- One of two hinged halves that clamp a filter tank's cover down; this one covers x < 0.
- Datum: centre of the flanges' joint plane; x right, y rear, z up, in mm.
- The two flanges together are 400 across. Their outer faces slope 13°: 10.7 from the joint plane at radius 200, 12.9 at radius 190.5, where they meet the tank's wall; the cover's wall stands at radius 189.
- At 1.5 bar the cover lifts with 17.4 kN, and the ring's tension reaches 1.3 kN.
- Hinge: upright 9 mm pin, slightly tapered, at (0, 223). The other half's two knuckles are 3.7 thick, centred at z ±3.5.
- Closing: an M8 x 70 bolt along x at y -231, z 0. Its head, 13 across flats and 5.3 high, bears on this half at x -17 and must not turn. The owner tightens the far end by hand.
- Outdoors, wet. 30,000 a year.

The 17.4 kN tries to spread the channel open. At 197 mm radius it is 14 N/mm, on a 12 mm arm to the 5 mm waist: about 43 MPa with the direct pull. PA6-GF30 still breaks at about 100 MPa when damp, so I mould the half in that.

The channel's flanks repeat the flanges' 13°, so tension becomes squeeze. Its floor stays clear of the flanges and ends in blended corners, where the stress peaks.

The half stops 1.5 mm short of the middle, and its lug 6 mm short, so the ring can draw up. The bolt pulls outside the ring and would bend the lug; two 4.4 mm ribs run from the boss out along the ring. A hexagon pocket takes the bolt's head and keeps it from turning. M8 heads may measure as little as 12.73 mm across flats, so in a plain pocket that tapers to 12.92 mm the smaller ones would sit up to 0.19 mm loose and could slip out while the far end is undone. The pocket is therefore 13.1 mm at its floor, to clear the largest heads of 13.00 mm, and three alternate flats each carry a pointed crush rib 0.3 mm high, with a lead-in at the mouth. At the floor the head crushes the ribs by 0.1 to 0.25 mm, and they have room to give without splitting the boss, whose wall is only 1.2 mm at the hexagon's corners.

The knuckles are 3.7 mm thick at z ±7.5, 0.3 mm outside the other half's, and the pin's hole tapers from 9.3 mm.

The model, in CadQuery:

```python
"""Left ring half."""

import math

import cadquery as cq

DRAFT = 0.6
SLOPE = math.tan(math.radians(DRAFT))
THIN = 3
FLANK, FLANK_ANGLE, CHANNEL_R = 9.5, 13, 205.2  # half the height between the ring's flanks at that radius
FLANK_END, CHANNEL_FLOOR = 202, [(205.6, 2), (207.2, 9.9)]  # beyond the flanges' reach the channel ends in wide blends, within an even wall
CHANNEL_BLEND = 2
RING_R, RING_WAIST, RING_LIP, RING_H, RING_GAP = 212.5, 211.5, 194, 33.4, 1.5
LUG_GAP = 6
LUG_X = 22
LUG_W = 30
LUG_H = 32
BOLT_SEAT = 17
BOLT_HOLE = 9
HEAD_POCKET, CRUSH_RIB = 13.1, 0.3  # across flats at the pocket's floor, and the height of the ribs that grip the head
CLAMP_Y = -231
LUG_RIB_T, LUG_RIB_Z, LUG_RIB_TOE = 4.4, 7, (55, -202)  # two ribs tie each lug's boss to the ring and run out along it
HINGE_Y = 223
HINGE_D = 9.3
KNUCKLE_T = 3.7
KNUCKLES_OUT = 7.5
HINGE_TOP = KNUCKLES_OUT + KNUCKLE_T / 2
KNOB_HUB = 22


def flank(r):
    """Half the height of the clamp ring's channel at radius r."""
    return FLANK + (CHANNEL_R - r) * math.tan(math.radians(FLANK_ANGLE))


def rounded(width, height, radius):
    """A rectangle with rounded corners."""
    return cq.Sketch().rect(width, height).vertices().fillet(radius).reset()


# Half of the clamp ring, on the side of -x
upper = [
    *CHANNEL_FLOOR,
    *[(r, flank(r)) for r in (FLANK_END, RING_LIP)],
    (RING_LIP, RING_H / 2),
    (206, 15),
    (RING_R, 12.5),
    (RING_R, 9.5),
    (RING_WAIST, 6.5),
]
section = upper + [(r, -z) for r, z in reversed(upper)]
blend_r, blend_z = CHANNEL_FLOOR[1]
profile = (
    cq.Sketch()
    .polygon(section + section[:1])
    .vertices(
        cq.selectors.BoxSelector(
            (blend_r - 0.2, -blend_z - 0.1, -1), (blend_r + 0.2, blend_z + 0.1, 1)
        )
    )
    .fillet(CHANNEL_BLEND)
    .reset()
)
ring = (
    cq.Workplane("XZ")
    .placeSketch(profile)
    .revolve(360, (0, 0, 0), (0, 1, 0))
    .cut(
        cq.Workplane("XY", origin=(-RING_GAP, 0, 0))
        .box(300, 500, 60, centered=(False, True, True))
    )
    .cut(cq.Workplane("XY", origin=(0, -RING_R, 0)).box(2 * LUG_GAP, 60, 60))
)

# The lug, hollowed from its outer side
lug = (
    cq.Workplane("ZY", origin=(-LUG_GAP, CLAMP_Y + 4, 0))
    .placeSketch(rounded(LUG_H, LUG_W + 8, 4))
    .extrude(LUG_X - LUG_GAP, taper=1)
)
pocket = (
    cq.Workplane("YZ", origin=(-LUG_X, CLAMP_Y + 8, 0))
    .placeSketch(rounded(LUG_W + 10, LUG_H - 6, 2))
    .extrude(LUG_X - LUG_GAP - THIN, taper=DRAFT)
)

rib_bend = (-LUG_X, CLAMP_Y + KNOB_HUB / 2 + 1)
rib_outline = (
    cq.Sketch()
    .polygon(
        [
            (-LUG_GAP, CLAMP_Y),
            (-LUG_X, CLAMP_Y),
            rib_bend,
            (-LUG_RIB_TOE[0], LUG_RIB_TOE[1]),
            (-LUG_GAP, LUG_RIB_TOE[1]),
            (-LUG_GAP, CLAMP_Y),
        ]
    )
    .vertices(cq.selectors.NearestToPointSelector((*rib_bend, 0)))
    .fillet(4)
    .reset()
)
walls = (
    cq.Workplane("ZY", origin=(-LUG_GAP - 1, CLAMP_Y + LUG_W / 2, 0))
    .pushPoints([(-LUG_RIB_Z, 0), (LUG_RIB_Z, 0)])
    .rect(LUG_RIB_T, LUG_W)
    .extrude(LUG_RIB_TOE[0] - LUG_GAP - 1, taper=DRAFT)
)
ribs = cq.Workplane("XY").placeSketch(rib_outline).extrude(LUG_H, both=True).intersect(walls)

boss = (
    cq.Workplane("ZY", origin=(-LUG_GAP - 1, CLAMP_Y, 0))
    .circle(18 / 2)
    .extrude(LUG_X - LUG_GAP - 1, taper=DRAFT)
)
bolt_hole = (
    cq.Workplane("YZ", origin=(-LUG_X, CLAMP_Y, 0))
    .circle(BOLT_HOLE / 2)
    .extrude(LUG_X - LUG_GAP, taper=DRAFT)
)
lug = lug.cut(pocket).union(ribs).union(boss).cut(bolt_hole)

# The knuckles, drafted both ways from the ring's parting face
arm = cq.Sketch().arc((0, HINGE_Y), 10, 0, 360).arc((-50, 203), 1, 0, 360).hull()
wedge = (
    cq.Workplane("XZ")
    .polyline(
        [
            (x, side * (KNUCKLE_T / 2 - abs(x + RING_GAP) * SLOPE))
            for side, xs in ((-1, (-60, -RING_GAP, 15)), (1, (15, -RING_GAP, -60)))
            for x in xs
        ]
    )
    .close()
    .extrude(-250)
)
knuckle = (
    cq.Workplane("XY")
    .placeSketch(arm)
    .extrude(5, both=True)
    .polyline([(-50, 203), (-RING_GAP, CHANNEL_R), (-RING_GAP, HINGE_Y)])
    .close()
    .extrude(5, both=True)
    .intersect(wedge)
)

fittings = (
    lug.union(knuckle.translate((0, 0, KNUCKLES_OUT)))
    .union(knuckle.translate((0, 0, -KNUCKLES_OUT)))
    .cut(cq.Workplane("XY").circle(CHANNEL_R + THIN).extrude(30, both=True))
)

hinge_taper = (
    cq.Workplane("YX", origin=(0, HINGE_Y, HINGE_TOP))
    .circle(HINGE_D / 2)
    .extrude(2 * HINGE_TOP + 2, taper=DRAFT)
)

# the bolt's head is pressed in between crush ribs on three alternate flats
head_r = (HEAD_POCKET / 2 + (LUG_X - BOLT_SEAT) * SLOPE) / math.cos(math.radians(30))
head = (
    cq.Workplane("YZ", origin=(-LUG_X, CLAMP_Y, 0))
    .polyline(
        [
            (head_r * math.cos(math.radians(a)), head_r * math.sin(math.radians(a)))
            for a in range(30, 390, 60)
        ]
    )
    .close()
    .extrude(LUG_X - BOLT_SEAT, taper=DRAFT)
)
lead_in = (
    cq.Workplane("YZ", origin=(-LUG_X, CLAMP_Y, 0))
    .circle(HEAD_POCKET / 2 + 0.15)
    .extrude(1, taper=30)
)
crush_rib = (  # its root runs 0.5 into the wall
    cq.Workplane("ZY", origin=(-BOLT_SEAT, CLAMP_Y, 0))
    .polyline(
        [
            (0, CRUSH_RIB - HEAD_POCKET / 2),
            (-CRUSH_RIB - 0.5, -HEAD_POCKET / 2 - 0.5),
            (CRUSH_RIB + 0.5, -HEAD_POCKET / 2 - 0.5),
        ]
    )
    .close()
    .extrude(LUG_X - BOLT_SEAT, taper=DRAFT)
    .cut(lead_in)
)
for angle in (0, 120, 240):
    head = head.cut(crush_rib.rotate((0, CLAMP_Y, 0), (1, CLAMP_Y, 0), angle))

result = ring.union(fittings).cut(hinge_taper).cut(head)
```
